- Back half of a toy figure's hollow left forearm. Datum: wrist centre; x outward, y back, z up the arm, seam at y = 0.
- The front half has a barrel outline, radius/z: 8.8/1.4, 9.2/5.5, 8.9/10, 7.2/15.2, 5/20.6. A strap on its outer side, z 10.9 to 15.6, and a pad on its inner side, z 1.9 to 8.7, stand 0.45 mm proud and run on over the seam, as does a scoop in the inner side from z 10.3 up. Pins 1.6 × 2 mm at x ±6.7, z 5.2. Elbow pivot, 4.2 mm, at x −1.2, z 12; its tip must seat at y 3.2 and takes a 2 mm screw from behind, head 3.8 mm.
- Upper arm: a 6.2 mm rod on x 0 with an eye 8.4 mm across and 4 mm wide on the pivot, centred on the seam. It swings 75°, the forearm bending inward. An O-ring (4 bore, 1.5 cord) lies behind the eye and needs 0.3 mm squeeze.
- Hand: 6 mm peg, with an 8.2 mm flange from z 1.75 to 2.95; O-ring (6 bore, 1.5 cord) at z 4.2. It turns all round.
- Load: 90 N pull on the hand.
- 200,000 a year.

Two joints meet inside this half, and both get their grip from how deep its faces stand. So I mould it in ABS with a 1.1 mm wall and put all the seats in one piece.

At the elbow a 7.2 mm pad stands at y 3.2. The pivot's tip seats on it, so the screw can be driven hard without changing the joint. The gap to the eye is then 1.2 mm, and the 1.5 mm ring is squeezed by 0.3. The screw's head lies in a 4.4 mm well behind a 1.2 mm floor.

The wrist end wall is thicker, 1.5 mm, with half of a 6.3 mm hole. The hand's flange bears behind it: 90 N on π/4 × (8.2² − 6.3²) = 21.6 mm², over both halves, is 4.2 MPa. A 1.9 mm rib with an 8.4 mm bore presses on the wrist's ring, and a second rib ties it to the elbow's pad.

The slot for the upper arm is cut as a fan, whose two ends stop the elbow at 0 and 75°. Two 1.8 mm holes take the pins.

CAD program (build123d, mm):

```python
"""Left forearm back."""

import math
from functools import cache
from build123d import *

WALL = 1.1
DRAFT = 0.7
WELL_DRAFT = 1
PLAY, SNUG = 0.15, 0.2  # a side in running fits and seams; across in sockets and at pins
CORD = 1.5
PIVOT_RING = 4
PEG_RING = 6
RING_SQUEEZE = 0.3
GLAND_W = 1.9
RING_GAP = CORD - RING_SQUEEZE
GLAND_D = PEG_RING + 2 * RING_GAP
RING_PAD_D = PIVOT_RING + 2 * CORD + SNUG
CLEAR_D = 2.2
WELL_D = 4.4
WELL_WALL = 1.0
WELL_FLOOR = 1.2
PIN_D, PIN_L, PIN_POST_D = 1.6, 2, 3.7  # locating pins between half shells
ELBOW = (-1.2, 12)  # in the forearm: outward, and up from the wrist
ELBOW_BEND = 75
ARM_D = 6.2
EYE_W = 4
FOREARM = ((8.8, 1.4), (9.2, 5.5), (8.9, 10), (7.2, 15.2), (5, 20.6))  # radius, z
FOREARM_SCOOP = ((-11, 7.6, 0.5), (-6.6, 13, 3), (-3, 20, 1.2), (1, 22, 0.5), (-11, 22, 0.5))
STRAP = ((-3.3, 15.1, 1), (-2.9, 10.5, 2), (4, 10.8, 0), (12, 11, 0), (12, 15.8, 0), (3, 15.4, 0))
ARM_PAD = ((-11, 1.9, 0), (-7.4, 1.9, 0.5), (-7.4, 8.7, 0.5), (-11, 8.7, 0))
ARM_RELIEF = 0.45
WRIST_D = PEG_RING
WRIST_WALL = 1.5
WRIST_RING_Z = 4.2
FOREARM_PINS, TIE_W = ((6.7, 5.2), (-6.7, 5.2)), 1.6
FRONT = -1


def outline_edges(corners, grow=0.0):
    """The edges of a closed outline with rounded corners, grown outward."""
    points = [Vector(u, v) for u, v, _ in corners]
    sides = [b - a for a, b in zip(points, points[1:] + points[:1])]
    turn = math.copysign(1, sum(p.cross(s).Z for p, s in zip(points, sides)))
    out = [Vector(s.Y, -s.X).normalized() * turn for s in sides]
    points = [p + (out[k - 1] + out[k]) * (grow / max(1 + out[k - 1].dot(out[k]), 0.5)) for k, p in enumerate(points)]
    edges = []
    for k, (_, _, r) in enumerate(corners):
        after = (k + 1) % len(points)
        back, on, end = min(r / sides[k - 1].length, 0.5), min(r / sides[k].length, 0.5), 1 - min(corners[after][2] / sides[k].length, 0.5)
        step = points[after] - points[k]
        if r:
            edges.append((points[k] + (points[k - 1] - points[k]) * back, points[k], points[k] + step * on))
        if end - on > 1e-6:
            edges.append((points[k] + step * on, points[k] + step * end))
    return edges


def wire_of(edges):
    return Wire([Edge.make_bezier(*edge) if len(edge) == 3 else Edge.make_line(*edge) for edge in edges])


def outline(corners, grow=0.0):
    return wire_of(outline_edges(corners, grow))


def depth_to(body, plane, at):
    """How far the body's surface lies in front of a point of the plane; 0 beside the body."""
    hits = body.find_intersection_points(Axis(plane.from_local_coords(at), plane.z_dir))
    return max([0, *(plane.to_local_coords(p).Z for p, _ in hits)])


def bevelled(body, corners, plane, low, high, foot=0.0, top=0.0, start=-1.0):
    """A punch through the body whose sides slope between two heights over its surface, from the outline grown by foot to that grown by top."""
    rings, under = [], None
    for level, grow in ((low - 0.15, foot), (high + 0.1, top)):
        edges = [(e[0], e[1] if len(e) == 3 else (e[0] + e[1]) / 2, e[-1]) for e in outline_edges(corners, grow)]
        depths = [depth_to(body(round(level, 2)), plane, p) for a, b, c in edges for p in (a, (a + b * 2 + c) / 4)]
        ends, middles = depths[::2], depths[1::2]
        lifts = [(ends[k], 2 * middle - (ends[k] + ends[(k + 1) % len(ends)]) / 2, ends[(k + 1) % len(ends)]) for k, middle in enumerate(middles)]
        under = [[max(d, floor + 0.2) for d, floor in zip(lift, under[k] if under else [start] * 3)] for k, lift in enumerate(lifts)]
        rings.append([[Vector(p.X, p.Y, d) for p, d in zip(edge, lift)] for edge, lift in zip(edges, under)])
    level = lambda edges, d: [[Vector(p.X, p.Y, d) for p in edge] for edge in edges]
    return plane * Solid.make_loft([wire_of(edges) for edges in (level(rings[0], start), *rings, level(rings[1], 45))], ruled=True)


def patch(body, corners, plane, start, grow=0.0):
    """The part of a body that lies round an outline."""
    us, vs, _ = zip(*corners)
    margin = 2 * max(grow, 0) + 0.7
    return body & (plane * slab((min(us) - margin, max(us) + margin), (min(vs) - margin, max(vs) + margin), (start - 0.7, 60)))


def relief(body, corners, plane, high, low=0.0, inset=0.0, start=-1.0, slope=0.75):
    """A field that stands proud of the body, with sloping edges."""
    foot = inset + (high - low + 0.25) * slope
    return within(patch(body(high), corners, plane, start, foot), bevelled(body, corners, plane, low, high, foot, inset, start))


def prism(corners, plane, start, end, grow=0.0, draft=0.0):
    """An outline drawn from start to end along the plane's normal; with draft it narrows toward the end."""
    near = plane.offset(start) * outline(corners, grow)
    if not draft:
        return Solid.extrude(Face(near), plane.z_dir * (end - start))
    return Solid.make_loft([near, plane.offset(end) * outline(corners, grow - abs(end - start) * math.tan(math.radians(draft)))], ruled=True)


def post(plane, at, d, start, end, draft=0.0):
    """A round post or hole, d across at start; with draft it narrows toward the end."""
    base, length = Plane(plane.offset(start).from_local_coords(at), z_dir=plane.z_dir * (end - start)), abs(end - start)
    if not draft:
        return Solid.make_cylinder(d / 2, length, base)
    return Solid.make_cone(d / 2, d / 2 - length * math.tan(math.radians(draft)), length, base)


def slab(x=(-90, 90), y=(-90, 90), z=(-90, 190)):
    """The room between limits."""
    (x0, x1), (y0, y1), (z0, z1) = sorted(x), sorted(y), sorted(z)
    return Solid.make_box(x1 - x0, y1 - y0, z1 - z0, Plane((x0, y0, z0)))


def rectangle(u0, u1, v0, v1, r=0.3):
    return (u0, v0, r), (u1, v0, r), (u1, v1, r), (u0, v1, r)


def within(body, *tools):
    """What each tool has in common with the body."""
    return [solid for tool in tools for solid in (body & tool).solids()]


def well(plane, at, floor, end, grow=0.0, d=WELL_D):
    """The well that a screw's head lies in; grown, it is the wall round it."""
    return post(plane, at, d + 2 * grow, floor - math.copysign(grow * WELL_FLOOR / WELL_WALL, end - floor), end, -WELL_DRAFT)


FACING = Plane.XZ  # u is x, v is z, depth is toward the front
SIDEWAYS = Plane.YZ  # u is y, v is z, depth is x


@cache
def forearm_body(grow=0.0):
    """The barrel. Its end faces are slightly coned, for draft."""
    (r0, z0), (r1, z1), low = FOREARM[0], FOREARM[-1], -grow * WRIST_WALL / WALL if grow < 0 else 0
    with BuildPart() as body:
        with BuildSketch(Plane.XZ):
            with BuildLine():
                side = Spline(*[(r + grow * 1.05, z) for r, z in ((r0, z0 + low), *FOREARM[1:-1], (r1, z1 + min(grow, 0)))])
                corner = RadiusArc((r0 + grow - 1.2, low + 0.15), side @ 0, -1.4)
                Polyline(side @ 1, (0, (side @ 1).Y + 0.15), (0, low), corner @ 0)
            make_face()
        revolve(axis=Axis.Z)
    return Rot(0, 0, 180) * body.part


def elbow_slot(side):
    """The room that the upper arm swings in, and the scoop on the inner side."""
    hinge, edge = Vector(*ELBOW), ARM_D / 2 + 0.03
    straight = [Vector(edge, ELBOW[1] + 4.5), Vector(edge, 30)]
    bent = [hinge + (Vector(-edge, z) - hinge).rotate(Axis.Z, ELBOW_BEND) for z in (30, ELBOW[1] + 3.8)]
    fan = [(p.X, p.Y, 0.1) for p in (*straight, Vector(-20, 30), *bent)]
    return [prism(fan, FACING, 0, -side * (ARM_D / 2 + 0.2)), prism(FOREARM_SCOOP, FACING, 0, -side * 12, draft=4)]


def wrist_hole():
    return post(Plane.XY, (0, 0), WRIST_D + 2 * PLAY, -20, WRIST_WALL + 1)


@cache
def forearm_half():
    """The shell drawn as a front half, at y below 0. The back half is mirrored from it, and then gets its own elbow pad."""
    with BuildPart() as shell:
        add(forearm_body(0))
        for field in (STRAP, ARM_PAD):
            add(relief(forearm_body, field, FACING, ARM_RELIEF))
        add(slab(y=(-90, 0)), mode=Mode.INTERSECT)
        add(forearm_body(-WALL), mode=Mode.SUBTRACT)
        for opening in (*elbow_slot(FRONT), wrist_hole()):
            add(opening, mode=Mode.SUBTRACT)
        # Rib round the wrist's O-ring, pad that bears on the eye, a rib that ties the two, and posts for the locating pins
        rib = prism(rectangle(-12, 12, WRIST_RING_Z - GLAND_W / 2, WRIST_RING_Z + GLAND_W / 2, 0), FACING, 0, 12, draft=-DRAFT)
        add(within(forearm_body(-WALL / 3), rib - post(Plane.XY, (0, 0), GLAND_D, 0, 10)))
        top, clear = ELBOW[1] - 2.8, GLAND_D / 2 + SNUG
        tie = prism(rectangle(ELBOW[0] - TIE_W / 2, ELBOW[0] + TIE_W / 2, WRIST_RING_Z, top, 0), FACING, EYE_W / 2 + SNUG, 12, draft=-DRAFT)
        add(within(forearm_body(-WALL / 2), tie - prism(((0, 0, 0), (0, top + 1.5, 0), (-clear, WRIST_RING_Z + 1, 0), (-clear, 0, 0)), SIDEWAYS, -5, 5)))
        add(within(forearm_body(-WALL / 2), post(FACING, ELBOW, WELL_D + 2 * WELL_WALL, EYE_W / 2, 12, -DRAFT), *[post(FACING, at, PIN_POST_D, 0, 12, -DRAFT) for at in FOREARM_PINS]))
    return shell.part


def elbow_well(grow=0.0):
    return well(FACING, ELBOW, -EYE_W / 2 - RING_GAP - WELL_FLOOR, -14, grow)


@cache
def make_left_forearm_back():
    with BuildPart() as shell:
        add(forearm_half())
        mirror(about=Plane.XZ, mode=Mode.REPLACE)
        # This pad stands off the eye, and squeezes the elbow's O-ring against it
        pad = -EYE_W / 2 - RING_GAP
        add(within(forearm_body(-WALL / 3), post(FACING, ELBOW, RING_PAD_D, pad, -12, -DRAFT)))
        add(post(FACING, ELBOW, RING_PAD_D + 0.6, pad, 0, -DRAFT), mode=Mode.SUBTRACT)
        add([elbow_well(), *(post(FACING, at, PIN_D + SNUG, 1, -PIN_L - 0.6) for at in FOREARM_PINS)], mode=Mode.SUBTRACT)
        add(post(FACING, ELBOW, CLEAR_D, 0, -6), mode=Mode.SUBTRACT)
    return shell.part


result = make_left_forearm_back()
```
